- Closes a toy's gear case and carries the outer bearing of the wheel shaft. 200,000 a year; one shape serves both sides.
- Datum: shaft axis, z = 0 at the case's rim, outward positive (mm).
- Case: 1.5 wall, drawn taut round circles of radius 11.4 at (0, 0), 6.5 at (0, −11), 10.4 at (9.5, −7.9), 10.9 at (11.1, 3), and 2.6 at the 2.2 mm screws, (20.5, −4.5) and (−9, 9). Draft brings its outside in by 0.15 at the rim. The screws' bosses, 4.6 across, end flush with the rim.
- Acetal shaft: 9.4 across at z = 10, widening inward by 0.6° a side.
- Gear faces: shaft's and second gear's at z = −0.4, first gear's at −4.6.
- 2 mm steel pins, a light push fit in the case, at (9.5, −7.9) and (11.1, 3), ending at z = 2.5.
- Body shell: 12.6 hole, z = 6.5 to 8, takes the wheel's load. Its ribs back the lid at y = ±11.5 from z = 1.7. The wheel begins at z = 9.
- The wheel carries about 1.5 N in use. A 70 N outward pull arrives through the shaft's gear.

Acetal runs well on greased ABS, and the wheel carries only about 1.5 N, so the bearing can be a plain bore in the moulding. A bushing would add a part for no gain.

The bore follows the shaft's taper with 0.15 mm of clearance on diameter. It is about 8.3 mm long, to keep the wheel from wobbling. Its tube, 12.5 mm across at the tip, reaches z = 8.1 and seats in the shell's hole, so the load passes to the body.

The plate is 1.5 mm thick. Ribs in the shell back it, so a pull on the wheel does not rest on the two lid screws alone. A shallow step, 0.25 mm deep, sets the lid in the case and leaves the gears 0.15 mm of end play.

The case grips the pins only lightly, so their bores in the lid are blind: they end 0.1 mm beyond the pins, under 0.8 mm of plastic. The first gear is shorter, so its pin's boss reaches further in, and limits that gear's play too. If each boss were a single cone, it would go on widening outward beyond the plate, an undercut of 0.02 mm a side in the mould. So their outer 1.9 mm narrow outward by 0.6° a side.

The model, in CadQuery:

```python
"""Gear lid. z runs outward along the shaft's axis; the case's rim, the brief's z = 0, is at z = 45 here."""

import math
import cadquery as cq


def turn(v, degrees):
    """The vector v, turned about z."""
    c, s = math.cos(math.radians(degrees)), math.sin(math.radians(degrees))
    return cq.Vector(v.x * c - v.y * s, v.x * s + v.y * c, v.z)


WALL = 1.5
DRAFT = 0.6
CLEAR = 2.4
BOSS_D = 4.6
BODY_END = 53
MODULE = 0.5
STAGES = [(8, 32), (10, 34), (10, 36)]  # 49 to 1
CENTRES = [MODULE * sum(stage) / 2 for stage in STAGES]
MOTOR_AT, FIRST_ANGLE = cq.Vector(0, -11, 0), 18
FIRST_AT = MOTOR_AT + turn(cq.Vector(CENTRES[0], 0, 0), FIRST_ANGLE)
SECOND_AT = turn(
    FIRST_AT.normalized() * CENTRES[2],
    math.degrees(math.acos((FIRST_AT.Length**2 + CENTRES[2] ** 2 - CENTRES[1] ** 2) / (2 * FIRST_AT.Length * CENTRES[2]))))
LID_Z = 45
OUTPUT_Z = 40.8
GEARS_END = 44.6
END_PLAY = 0.15
PIN_D = 2
PIN_L = 16
PIN_Z = 31.5
CASE_SCREWS = [(20.5, -4.5), (-9, 9)]
OUTER_JOURNAL = 9.4
RUNNING = 0.15
NOSE_D, NOSE_END, PIN_BOSS_END = 12.5, BODY_END + 0.1, 48.4
HEX_Z = 55
Z = cq.Vector(0, 0, 1)


def slope(degrees):
    return math.tan(math.radians(degrees))


def pin(start, way, length, d):
    """A round feature, d across at its start, that widens by its draft."""
    return cq.Workplane(obj=cq.Solid.makeCone(d / 2, d / 2 + length * slope(DRAFT), length, start, way))


def case_outline(grow):
    """The gear case's wall, drawn taut round gears and screws."""
    rounds = [((0, 0), 11.4), (MOTOR_AT, 6.5), (FIRST_AT, 10.4), (CASE_SCREWS[0], 2.6), (SECOND_AT, 10.9), (CASE_SCREWS[1], 2.6)]
    rounds = [(cq.Vector(at), r + grow) for at, r in rounds]
    ways = []
    for (a, ra), (b, rb) in zip(rounds, rounds[1:] + rounds[:1]):
        ways.append(turn((b - a).normalized(), -math.degrees(math.acos((ra - rb) / (b - a).Length))))
    start = rounds[0][0] + ways[-1] * rounds[0][1]
    outline = cq.Workplane("XY", origin=(0, 0, LID_Z)).moveTo(start.x, start.y)
    for k, (at, r) in enumerate(rounds):
        ahead, reach = rounds[(k + 1) % len(rounds)]
        end = ahead + ways[k] * reach
        outline = outline.threePointArc(at + (ways[k - 1] + ways[k]).normalized() * r, at + ways[k] * r).lineTo(end.x, end.y)
    return outline.close()


pins = ((FIRST_AT, OUTPUT_Z - 0.4), (SECOND_AT, GEARS_END))
lid = case_outline(-0.15).extrude(WALL)

# a register that sets it in the case
register_depth = END_PLAY + GEARS_END - LID_Z
register = (
    case_outline(-WALL - 0.05)
    .extrude(register_depth)
    .pushPoints(CASE_SCREWS)
    .circle(BOSS_D / 2 + 0.2)
    .cutBlind(register_depth)
)
lid = lid.union(register)

# The pins' bosses narrow both ways from within the plate, to leave the mould
for at, z in pins:
    lid = lid.union(pin(at + Z * (z + END_PLAY), Z, LID_Z + 0.5 - z - END_PLAY, 4))
    lid = lid.union(pin(at + Z * PIN_BOSS_END, Z * -1, PIN_BOSS_END - LID_Z - 1, 4))
lid = lid.union(pin(Z * NOSE_END, Z * -1, NOSE_END - LID_Z - 1, NOSE_D))

pin_holes = (
    cq.Workplane("XY", origin=(0, 0, PIN_Z + PIN_L + 0.1))
    .pushPoints([(at.x, at.y) for at, _ in pins])
    .circle((PIN_D + 0.03) / 2)
    .extrude(-9)
)
screw_holes = cq.Workplane("XY", origin=(0, 0, LID_Z - 1)).pushPoints(CASE_SCREWS).circle(CLEAR / 2).extrude(3)
lid = lid.cut(pin_holes).cut(pin(Z * HEX_Z, Z * -1, 12, OUTER_JOURNAL + RUNNING)).cut(screw_holes)

result = lid
```
